Design the hinged inner part of an overarm that carries a welding torch over a web. A second arm slides on top of it.

Origin on the hinge axis along y; the arm points to -x; z up.

- Fixed head: fills y = 0 to 15 round the hinge, with a round end of 9 mm radius. Its 10 mm pin comes forward from y = 0 to -14.5, and a lever on the M8 thread beyond clamps on the face y = -15. A ledge with its underside at z = 0 runs from x = 9 to 37 in front; your arm stops against it when level, and swings up 91 degrees.
- Sliding arm: 30 mm wide, underside at z = 0, inner end at x = -33, tongue 11.9 mm wide and 2.8 mm high centred on y = 3, with its inner end at x = -40. An M6 bolt at x = -169, y = 3 clamps it.
- Stay: M4 screw in the face y = 15, at x = -24, z = -2.5.

The load is 20 N m about the hinge. We make 300 a year.

Level, the arm rests on its tail; raised, it must turn without shake. It is milled from 6061, with the outline, lap face and bush seat cut in one set-up so that the hinge runs square. That set-up leaves a radius in two inner corners: where the tail meets the hub, 0.2 mm from the ledge's edge, and at the foot of the step at x = -32, 1 mm from the sliding arm's end. Left in, they would keep the arm from coming level and the sliding arm from lying flat. So a 3 mm cutter follows the hub down to the tail, and both corners are then squared from above, along with the groove.

Round the hinge only the front 15 mm of width remains, cut back to x = -12 to clear the head's round end by 3 mm. A bronze bush, 10 x 12 x 12 mm, runs on the pin.

The tail is 27 mm long, 9 mm high and 15 mm wide. The 20 N m presses its tip on the ledge with 740 N. Where the tail leaves the hub, 18 mm back, that is 13.3 N m on a modulus of 15 x 9² / 6 = 202 mm³, or 66 MPa, about a quarter of the alloy's yield.

Outward the arm is 30 mm wide and deepens to 14 mm. A groove 12 mm wide and 3 mm deep guides the sliding arm's tongue.

The model, in CadQuery:

```python
"""Swing arm."""

from math import radians, sqrt, tan
import cadquery as cq

PITCH = {3: 0.5, 4: 0.7, 5: 0.8, 6: 1, 8: 1.25, 10: 1.5, 12: 1.75}
TAP_DRILL = {3: 2.5, 4: 3.3, 5: 4.2, 6: 5, 8: 6.8, 12: 10.2}
CLEARANCE = {3: 3.4, 4: 4.5, 5: 5.5, 6: 6.6, 8: 9}
DRILL_POINT = 118
LEAD_IN = 0.3
COLUMN_W = 30
TONGUE_W, TONGUE_H = 12, 3
HEAD_H = 18
ARM_END, ARM_DEPTH, ARM_TAPER, ARM_STEP, ARM_TAIL, ARM_BOSS = -193, 14, (-130, -20), -32, 27, 8.8
REACH_BOLT = -169
REACH_Y = 3
HINGE_D = 10
HINGE_SHORT = 0.5
HINGE_BUSH = 12
HINGE_BUSH_L = 12
STAY_X = (-24, 45)
STAY_Z = -2.5
PIVOT_THREAD = (4, 8)


def revolved(profile, origin):
    """The solid that a closed list of (radius, y) sweeps about y."""
    return cq.Workplane("XY", origin=origin).polyline(profile).close().revolve(360, (0, 0, 0), (0, 1, 0))


def seat(origin, d, depth, bore, through):
    """A bored H7 seat with a flat floor."""
    return revolved([(0, 0), (d / 2 + LEAD_IN, 0), (d / 2, -LEAD_IN), (d / 2, -depth),
                     (bore / 2, -depth), (bore / 2, -through), (0, -through)], origin)


def tapped(origin, d, depth):
    core, floor = TAP_DRILL[d] / 2, depth + 2 * PITCH[d]
    tip = floor + core / tan(radians(DRILL_POINT / 2))
    return revolved([(0, 0), (d / 2, 0), (d / 2, -depth), (core, -depth), (core, -floor), (0, -tip)], origin)


half = HEAD_H / 2
arm = (
    cq.Workplane("XZ")
    .moveTo(ARM_END, 0)
    .lineTo(ARM_END, -ARM_DEPTH)
    .lineTo(ARM_TAPER[0], -ARM_DEPTH)
    .lineTo(ARM_TAPER[1], -half)
    .lineTo(ARM_TAIL, -half)
    .lineTo(ARM_TAIL, 0)
    .lineTo(ARM_BOSS, 0)
    .threePointArc((ARM_BOSS / sqrt(2), ARM_BOSS / sqrt(2)), (0, ARM_BOSS))
    .lineTo(ARM_STEP, ARM_BOSS)
    .lineTo(ARM_STEP, 0)
    .close()
    .extrude(COLUMN_W / 2, both=True)
)

hinge_gap = (
    cq.Workplane("XY", origin=(-half - 3, 0, -HEAD_H))
    .box(ARM_TAIL + half + 3, COLUMN_W, 2 * HEAD_H, centered=False)
)

slot_end = ARM_STEP - TONGUE_W / 2 - 1
groove = (
    cq.Workplane("XY", origin=(ARM_END, REACH_Y, 0))
    .slot2D(2 * (slot_end - ARM_END) + TONGUE_W, TONGUE_W)
    .extrude(-TONGUE_H)
)

reach_hole = (
    cq.Workplane("XY", origin=(REACH_BOLT, REACH_Y, -TONGUE_H))
    .circle(CLEARANCE[6] / 2)
    .extrude(-(ARM_DEPTH - TONGUE_H))
)

result = (
    arm.cut(hinge_gap)
    .cut(groove)
    .cut(seat((0, 0, 0), HINGE_BUSH, HINGE_BUSH_L + HINGE_SHORT, HINGE_D + 0.5, COLUMN_W / 2))
    .cut(reach_hole)
    .cut(tapped((STAY_X[0], COLUMN_W / 2, STAY_Z), PIVOT_THREAD[0], PIVOT_THREAD[1] + 1.5))
)
```
